Between the battery and the control board of a toy quadcopter, one piece must carry the board, stop the 17 g cell from sliding back or up, and keep the belly door's hinge pegs down in their open cradles. Take z = 0 at the tops of four bosses for 1.7 mm screws at (±15.5, −2) and (±15.5, 14) mm, y toward the tail; the board has holes at the same places and solder pins that stand 1 mm out of its underside, while the cell, 25 wide, reaches from y = −18.5 to 23.5 with its top at z = −2.7, needs a hard stop at y = 25.5 with room for its leads in the middle, and is cushioned by foam pads, 12 x 8 above it and 8 x 4.5 behind. The pegs, 2.8 in diameter, lie at y = 27.4, z = −10.6 and reach x = ±15.2, and the door's latch comes up to z = −0.4 at y = −19 to −23; the connector on the cell's leads, 13.5 long across the cell and 6.2 wide, lies on the cell with its middle at x = 0, y = −13, and stands up to z = 0.7; 100,000 a year.

All the jobs hang on the same four screws, so I make one open frame of ABS, 0.9 mm thick, and mould it. Two rails run beside the cell and three 2 mm straps cross it. The front strap lies over the latch and limits its upward travel; a 12 x 8 mm plate takes the upper foam pad. Between the front strap and the middle one the frame stays open for the connector.

Standoffs 1.8 mm high lift the board so that its solder pins clear the frame, and the screws pass through 1.9 mm holes. Behind the cell, two stops reach down 7.8 mm, with a gap of about 6 mm between them for the leads. Two fingers end 0.15 mm above the hinge pegs: the door turns freely but can't climb out. Webs 4 mm deep stiffen the rear, where a crash throws the cell.

Everything points straight up or down from the frame, so the mould needs no slides.

The part in CadQuery (millimetres):

```python
"""Board mount."""

import math
import cadquery as cq

WALL = 0.9
CLEAR_R = 0.95
BOSS_R = 1.8
CELL_Y = -18.5
CELL_ROOM = 44
STOP_FOOT = 65.5
STOP_IN = 3
HINGE_Y, HINGE_Z, HINGE_R, HINGE_X = 27.4, 62.9, 1.4, 15.2
LATCH_BACK = CELL_Y - 0.4
PAD_W = 12
PAD_L = 8
PAD_Y = 1
MOUNT_Z, STANDOFF = 73.5, 1.8
BOARD_SCREW_X, BOARD_SCREW_YS = 15.5, (-2, 14)
BOARD_SCREWS = [(s * BOARD_SCREW_X, y) for y in BOARD_SCREW_YS for s in (1, -1)]


def slope(degrees):
    return math.tan(math.radians(degrees))


def pin(radius, start, end, draft=0.5):
    """A round pin along z that has its radius at its end, and widens toward its start."""
    root = radius + abs(end - start) * slope(draft)
    return cq.Solid.makeCone(root, radius, abs(end - start), cq.Vector(0, 0, start), cq.Vector(0, 0, end - start))


def block(xs, ys, start, end, draft=0.5):
    """A rib or block along z that spans xs and ys at its end, and widens toward its start."""
    grow = abs(end - start) * slope(draft)
    (x0, x1), (y0, y1) = sorted(xs), sorted(ys)
    return (
        cq.Workplane("XY", origin=((x0 + x1) / 2, (y0 + y1) / 2, start))
        .rect(x1 - x0 + 2 * grow, y1 - y0 + 2 * grow)
        .workplane(offset=end - start)
        .rect(x1 - x0, y1 - y0)
        .loft(ruled=True)
    )


stop = CELL_Y + CELL_ROOM
rail_in, rail_out, strap = HINGE_X - 2.1, HINGE_X + 0.1, 2
straps = (LATCH_BACK - 0.8, BOARD_SCREW_YS[0], stop + strap / 2 - 0.3)  # over the door's latch, the cell's middle and its rear stops
rail_start, rail_end = straps[0] - strap / 2, HINGE_Y + 1.6

mount = (
    cq.Workplane("XY")
    .pushPoints([(s * (rail_in + rail_out) / 2, (rail_start + rail_end) / 2) for s in (1, -1)])
    .rect(rail_out - rail_in, rail_end - rail_start)
    .extrude(WALL)
    .union(cq.Workplane("XY").pushPoints([(0, y) for y in straps]).rect(2 * rail_out, strap).extrude(WALL))
    .union(cq.Workplane("XY").center(0, PAD_Y).rect(PAD_W, PAD_L).extrude(WALL))
    .union(cq.Workplane("XY").pushPoints(BOARD_SCREWS).circle(BOSS_R + 0.5).extrude(WALL))
)
for x, y in BOARD_SCREWS:
    mount = mount.union(pin(BOSS_R + 0.1, WALL, WALL + STANDOFF).translate(cq.Vector(x, y, 0)))
mount = mount.cut(cq.Workplane("XY").pushPoints(BOARD_SCREWS).circle(CLEAR_R).extrude(2 * (WALL + STANDOFF), both=True))

for side in (1, -1):  # stops behind the cell, fingers over the door's pegs, and a web that stiffens both
    mount = (
        mount.union(block((side * STOP_IN, side * (HINGE_X - 1.2)), (stop, stop + WALL + 0.1), 0, STOP_FOOT + 0.2 - MOUNT_Z))
        .union(block((side * (HINGE_X - 1.7), side * (HINGE_X - 0.1)), (HINGE_Y - 1.2, HINGE_Y + 1.2), 0, HINGE_Z + HINGE_R + 0.15 - MOUNT_Z))
        .union(block((side * (HINGE_X - 1.8), side * (HINGE_X - 0.85)), (BOARD_SCREW_YS[1] + BOSS_R + 0.2, HINGE_Y), 0, -4))
    )

result = mount
```
